A 17 kg battery drawer slides sideways out of a cart on two guides, each carrying one edge of its 2 mm aluminium sheet, without grease and in some dust. From the bay's floor and centre line, the sheet runs 17 mm up, the drawer's front lip must stop at 120 mm, side panels stand at ±132 mm, and 6 mm high strips lie on the floor outside ±102 mm. The floor has M5 threads 7 mm outside the sheet's edge at ±72 mm; an M10 locking plunger with 9 mm of thread and a 6 mm pin must enter the sheet 8 mm inside its edge, 92 mm from the centre line. Bumps double the load to 170 N a guide; 200 a year.

Acetal slides on aluminium without grease, and at 200 a year I mill it from bar rather than pay for a mould. The guide is 262 mm long, 30 mm wide and 29 mm high.

A groove 2.5 mm high and 16.5 mm deep takes the sheet with 0.5 mm of play. At both mouths the floor falls by 4 mm and the roof rises by 4.5 mm, so the drawer finds its way in. The upper jaw ends at 120 mm and is the stop for the lip. Outside 100 mm the underside steps up to 8 mm, which clears the floor strips by 2 mm. Both ends are shaped alike, so the same piece, turned round, serves either edge of the drawer.

Two M5 screws go down through the full height. The plunger screws into the 9.5 mm jaw above the groove. Its 9 mm of thread in plastic, and screw heads that bear straight on it, are weak points: both want gentle tightening.

The part in FreeCAD (millimetres):

```python
"""Battery guide."""

import math
import FreeCAD as App
import Part
from FreeCAD import Vector

PITCH = {3: 0.5, 4: 0.7, 5: 0.8, 6: 1, 8: 1.25, 10: 1.5}
CORE = {3: 2.5, 4: 3.3, 5: 4.2, 6: 5, 8: 6.8, 10: 8.5}
CLEAR = {3: 3.4, 4: 4.5, 5: 5.5, 6: 6.6, 8: 9, 10: 11}
TUBE = 30
FRAME_Y = 132  # outer faces
FRAME_BOTTOM = 125
INNER_Y = FRAME_Y - TUBE
SILL_T = 6
BATTERY_Y = (-75, 120)
TRAY_Z = 142
GUIDE_L, GUIDE_W, GUIDE_H, GUIDE_GROOVE = 2 * FRAME_Y - 2, 30, 29, (16.5, 2.5)
GUIDE_FLOOR = TRAY_Z - FRAME_BOTTOM
GUIDE_STEP, GUIDE_RAMP, GUIDE_FLARE = (INNER_Y - 2, SILL_T + 2), 4, 7  # over the sills; the mouths fall 30 degrees and rise 45
GUIDE_SCREWS, GUIDE_LOCK = [(23, -72), (23, 72)], (8, 92)


def holes(d, z, at):
    return [Part.makeCylinder(d / 2, z[1] - z[0], Vector(x, y, z[0])) for x, y in at]


def blind(d, depth, at, face):
    """Drilled holes that end in the drill's point."""
    bottom = face - depth
    points = [Part.makeCone(0, d / 2, 0.3 * d, Vector(x, y, bottom - 0.3 * d)) for x, y in at]
    return holes(d, (bottom, face), at) + points


def tapped(d, depth, at, face):
    return holes(d, (face - depth, face), at) + blind(CORE[d], depth + 3 * PITCH[d], at, face)


end, roof, ramp = GUIDE_L / 2, GUIDE_FLOOR + GUIDE_GROOVE[1], GUIDE_RAMP / math.tan(math.radians(30))
stop = BATTERY_Y[1]  # for the tray's outer lip
half = [(GUIDE_STEP[0], 0), GUIDE_STEP, (end, GUIDE_STEP[1]), (end, GUIDE_FLOOR - GUIDE_RAMP), (end - ramp, GUIDE_FLOOR),
        (stop - GUIDE_FLARE, GUIDE_FLOOR), (stop, GUIDE_FLOOR + GUIDE_FLARE), (stop, GUIDE_H)]
outline = [Vector(0, y, z) for y, z in half + [(-y, z) for y, z in half[::-1]]]
guide = Part.Face(Part.makePolygon(outline + outline[:1])).extrude(Vector(GUIDE_W, 0, 0))
guide = guide.cut(Part.makeBox(GUIDE_GROOVE[0], GUIDE_L, GUIDE_GROOVE[1], Vector(0, -end, GUIDE_FLOOR)))
for tool in holes(CLEAR[5], (0, GUIDE_H), GUIDE_SCREWS) + tapped(10, GUIDE_H - roof + 2 * PITCH[10], [GUIDE_LOCK], GUIDE_H):
    guide = guide.cut(tool)

result = guide.removeSplitter()
Part.show(result)
```
